- Front right corner post of a control box that is hoisted onto a battery column.
- Datum: x from the box's middle, y back from its front, z up from its underside.
- Below: a cast cross, 33 mm over its arms and 24.2 mm high with a pointed tip, stands up at x 240, y 20. The post drops over it with about 1 mm of play a side and rests on the cap round it.
- An M5 screw from the right, at y 20, z 9, locks the post to the cross.
- Front panel on y 0: M4 screws at x 247.5, z 38.5 and 128.5.
- The tray's wall meets the post at x 220, a side rail at y 40, and the lid at z 163.5.
- Load: a quarter of 36 kg, 90 N. The joint below also earths the box.
- 2,000 a year.

With only 90 N to carry, strength doesn't size this post; the cross that it drops over does. A square tube of 40 × 40 × 2.5 mm has a 35 mm bore, which gives the 33 mm cross 1 mm of play a side. Its outside fits exactly between the front panel and the side rail, 40 mm apart.

So it is stock S235 tube, sawn to 163.5 mm, drilled and tapped. It is welded to tray and rail and powder-coated with them; threads and foot stay bare, the foot for the earth contact.

The hole for the locking screw is 7 mm for an M5. That is again 1 mm a side, so the screw still finds its thread when the cross stands at the edge of its play.

The panel's M4 threads are cut into the 2.5 mm wall. That is about three and a half turns, and no nuts have to be held inside the tube.

The model, in FreeCAD:

```python
"""Box right post. The origin is the middle of its foot, at x 240, y 20, z 0 of the box."""

import FreeCAD as App
import Part
from FreeCAD import Vector

FRAME_W = 520
SIDES = (-1, 1)
TUBE, TUBE_R = 40, 4
TUBE_WALL = 2.5
POST_X = (FRAME_W - TUBE) / 2
STACK_SCREW_Z = 9
STACK_HOLE = 7
RACK_X = 247.5
RACK_PITCH = 90
LID_T = 1.5
BOX_H, BOX_RACK_Z = 165, 83.5
BOX_POST_H = BOX_H - LID_T


def facing(x, z, y):
    """A place on a front face: its z points to the viewer, its y up."""
    return App.Placement(Vector(x, y, z), App.Rotation(Vector(1, 0, 0), 90))


def pierce(shape, places, d, depth):
    """Round holes that reach depth to both sides of each place."""
    for place in places:
        hole = Part.makeCylinder(d / 2, 2 * depth, Vector(0, 0, -depth))
        shape = shape.cut(hole.transformed(place.toMatrix()))
    return shape


def rack_holes(side, z, m):
    return [(side * (RACK_X - POST_X), z + s * RACK_PITCH / 2, m) for s in SIDES]


def rounded_bar(size, r, height):
    """A square bar about the z axis with rounded upright edges."""
    bar = Part.makeBox(size, size, height, Vector(-size / 2, -size / 2, 0))
    return bar.makeFillet(r, [e for e in bar.Edges if e.BoundBox.ZLength > height / 2])


HANDS = dict(zip(("left", "right"), SIDES))
BOX_POST_THREADS = {hand: rack_holes(s, BOX_RACK_Z, 4) for hand, s in HANDS.items()}
height = BOX_POST_H
holes = BOX_POST_THREADS["right"]

tube = rounded_bar(TUBE, TUBE_R, height)
tube = tube.cut(rounded_bar(TUBE - 2 * TUBE_WALL, TUBE_R - TUBE_WALL, height))
stack_place = App.Placement(Vector(0, 0, STACK_SCREW_Z), App.Rotation(Vector(0, 1, 0), 90))
tube = pierce(tube, [stack_place], STACK_HOLE, TUBE)
for x, z, m in holes:
    tube = pierce(tube, [facing(x, z, -TUBE / 2)], m, 2 * TUBE_WALL)

result = tube
Part.show(result)
```
